In a compact servo gearbox, one wheel has to turn about a pin that stands on a fixed tower 6.8 mm across, and hand its torque, up to 0.25 N·m at stall, to a steel pinion above the tower, whose end is 4.4 mm across and 2 mm long. Taking the wheel's underside as z = 0, the tower's top is at z = 4.05 and the pinion's end starts at z = 4.1; the driving pinion, with 12 teeth of module 0.3, 20° pressure angle and shift +0.3, is at 9 mm centres for a 4:1 reduction. A 6.4 mm gear, also 9 mm away, starts at z = 1.75, a large wheel sweeps overhead at z = 6.45, and another turns 0.25 mm below; production is 20,000 a year.

The wheel must reach over the tower, so it becomes a hollow drum with teeth round its foot. For 4:1 it has 48 teeth at module 0.3, with a shift of -0.3 to keep the 9 mm centres.

- The face is 1.5 mm wide. That leaves 0.25 mm under the 6.4 mm gear, which overlaps the teeth in plan.
- The drum is 9.8 mm outside and clears the same gear by 0.9 mm. Its 7.3 mm bore clears the tower by at least 0.25 mm, which leaves a 1.25 mm wall.
- The roof is 2 mm thick, as long as the pinion's end, and stops 0.35 mm under the wheel above. Its 4.375 mm hole grips the pinion by 0.025 mm, with a lead-in on top.

It is turned from 16MnCr5 bar, hollowed from the back, hobbed and carburised. The hole is ground last, so hardening doesn't spoil the press fit.

The model, in CadQuery:

```python
"""Second wheel."""

import math
import cadquery as cq

WHEEL_2 = (0.3, 48, -0.3, 0.04)  # module, count, shift, thinned
PRESSURE_ANGLE = 20

FACE_2 = 1.5
STUB_2 = 4.4
GRIP_2 = 0.025
DRUM_D, DRUM_BORE, DRUM_H, DRUM_ROOF = 9.8, 7.3, 6.1, 2  # gear 2's hollow hub
GEAR_EDGE = 0.15


def involute(teeth):
    """Outline of a spur gear, with a tooth on +x."""
    m, count, shift, thinned = teeth
    angle = math.radians(PRESSURE_ANGLE)
    pitch, tip = m * count / 2, m * (count + 2 + 2 * shift) / 2
    base, root = pitch * math.cos(angle), tip - 2.25 * m
    foot = max(base, root + 0.15 * m)
    radii = [foot + (tip - foot) * (k / 4) ** 1.5 for k in range(5)]

    def half(r):
        roll = math.acos(min(base / r, 1))
        return (m * (math.pi / 2 + 2 * shift * math.tan(angle)) - thinned) / (2 * pitch) + math.tan(angle) - angle - math.tan(roll) + roll

    def at(r, turn):
        return (r * math.cos(turn), r * math.sin(turn))

    outline = cq.Workplane("XY").moveTo(*at(foot, -half(foot)))
    for k in range(count):
        middle, following = 2 * math.pi * k / count, 2 * math.pi * (k + 1) / count
        outline = (
            outline
            .spline([at(r, middle - half(r)) for r in radii[1:]], includeCurrent=True)
            .threePointArc(at(tip, middle), at(tip, middle + half(tip)))
            .spline([at(r, middle + half(r)) for r in radii[-2::-1]], includeCurrent=True)
            .threePointArc(at(root, (middle + following) / 2), at(foot, following - half(foot)))
        )
    return outline.close()


drum = cq.Workplane("XY").circle(DRUM_D / 2).extrude(DRUM_H)
hollow = cq.Workplane("XY").circle(DRUM_BORE / 2).extrude(DRUM_H - DRUM_ROOF)

# A through bore with a lead-in at the end where its partner enters.
result = (
    involute(WHEEL_2)
    .extrude(FACE_2)
    .union(drum)
    .cut(hollow)
    .faces(">Z")
    .workplane(origin=(0, 0, DRUM_H))
    .cskHole(STUB_2 - GRIP_2, STUB_2 - GRIP_2 + 2 * GEAR_EDGE, 90)
)
```
